A 13 g camera hangs under the belly of a quadcopter. Something must join the two and keep the rotors' shaking out of the picture. Datum: centreline x = 0, nose toward −y.

- The belly is flat over 24 mm of width, from y −20 to 13.
- The camera's roof is flat over 23.5 mm of width and runs back to y 20.
- Both faces are ABS and carry a moulding scar at (0, −5), up to 2.4 mm across, which may stand proud.
- The belly holds a battery latch: a tongue in a slot 12 mm wide that starts at y 5 and runs off the rear. A thumb swings it down by 5.3 degrees about y 5, and it must not strike the camera.
- The camera may hang no more than 2 mm below the belly, for ground clearance.
- Shocks of ten times the camera's weight.
- No screws through the belly, as the battery lies behind it.
- 60,000 a year.

Double-sided foam tape joins the two in one piece, needs no holes in the battery's pocket, and is simply die cut.

The latch sets the thickness. At the rear end of the camera's flat roof, y 20, the tongue comes down by 15 x tan 5.3° = 1.4 mm. At 1.5 mm of foam the tongue just clears. But foam tape commonly varies by 10%, and a 1.5 mm tape that came out at 1.35 mm would let the tongue strike the camera. So the pad's drawing asks for 1.5 mm at the least and 1.9 mm at the most, which also keeps the 2 mm limit. A tape ordered at 1.7 mm runs from 1.53 to 1.87 mm and meets both.

The outline is 23 x 32 mm, nearly the whole flat of the belly. A notch 13 mm wide from y 4 to the rear edge keeps adhesive off the latch and its slots. A 5 mm hole at y −5 makes room for both scars, which would otherwise hold the faces apart.

About 600 mm² of tape remain. Ten times the camera's weight is 1.3 N, or 2 kPa, which is little for an adhesive foam. The front corners are rounded by 2 mm and the others by 1 mm, so they don't start to peel.

The pad itself does not keep the rotors' shaking out of the picture. In hover they turn at about 4,500 rpm, or 75 Hz. Even a soft foam, of 0.1 MPa, is a spring of 0.1 x 600 / 1.7 = 35 N/mm, on which 13 g bounce at 260 Hz, and it weakens only what lies above 1.4 times that. To weaken 75 Hz the tape would have to shrink to about 25 mm², and a shock of 1.3 N would then drop the camera by 0.9 mm, past the 2 mm limit.

So the shaking is cut at its source: the propeller's designer is asked to have each one balanced to 0.5 g·mm, the screw in its hub included. Four of them, 120 mm from the middle of a craft with an inertia of about 1,000,000 g·mm², then turn it by at most 4 x 0.5 x 120 / 1,000,000 = 0.00024 rad, or 0.014°, to each side. From end to end that is just over half a pixel in a wide-angle picture of 2,000 pixels across 100°.

The model below shows the pad at its least thickness, 1.5 mm.

CAD program (build123d, mm):

```python
"""Camera pad."""

import math
from build123d import *

CELL = (25, 42, 8)  # 802540 pouch with its protection strip
POCKET_FRONT = -19
FINGER_ROOM = 10
POCKET_MOUTH = POCKET_FRONT + CELL[1] - FINGER_ROOM
LATCH_W = 10
LATCH_SLIT = 1
LATCH_ROOT = 5
PAD_W, PAD_T, PAD_NOTCH = 23, 1.5, LATCH_W + 2 * LATCH_SLIT + 1  # foam tape over the whole belly, clear of the latch
SPRUE_Y, SPRUE_ROOM = -5, 5  # its hole for the scars of both sprues


def flipped(corners, sx=-1, sy=1):
    return [(sx * x, sy * y, *rest) for x, y, *rest in corners][::sx * sy]


def both(half):
    return [*half, *flipped(half)]


def outline(corners, z=0, inset=0):
    """A closed wire of lines and corner arcs at height z, moved inward by inset."""
    points = [Vector(c[0], c[1], z) for c in corners]
    turns = []
    for k, corner in enumerate(corners):
        a, b = (points[k] - points[k - 1]).normalized(), (points[(k + 1) % len(points)] - points[k]).normalized()
        left = math.copysign(1, a.cross(b).Z)
        half = math.acos(max(-1, min(1, a.dot(b)))) / 2
        inward = Vector(-a.Y - b.Y, a.X + b.X).normalized()
        tip = points[k] + inward * (inset / math.cos(half))
        r = max(corner[2] - left * inset, 0.15) if any(corner[2:]) else 0
        turns.append((tip - a * r * math.tan(half), tip + inward * left * r * (1 / math.cos(half) - 1), tip + b * r * math.tan(half), r))
    edges = []
    for k, (start, middle, end, r) in enumerate(turns):
        edges.append(Edge.make_line(turns[k - 1][2], start))
        if r:
            edges.append(Edge.make_three_point_arc(start, middle, end))
    return Wire(edges)


PAD = both([(PAD_W / 2, POCKET_FRONT - 0.5, 2), (PAD_W / 2, POCKET_MOUTH - 0.5, 1), (PAD_NOTCH / 2, POCKET_MOUTH - 0.5, 1),
            (PAD_NOTCH / 2, LATCH_ROOT - 1, 1)])

with BuildPart() as part:
    with BuildSketch():
        add(Face(outline(PAD)))
        with Locations((0, SPRUE_Y)):
            Circle(SPRUE_ROOM / 2, mode=Mode.SUBTRACT)
    extrude(amount=PAD_T)  # the least thickness, which clears the latch; 1.9 at the most

result = part.part
```
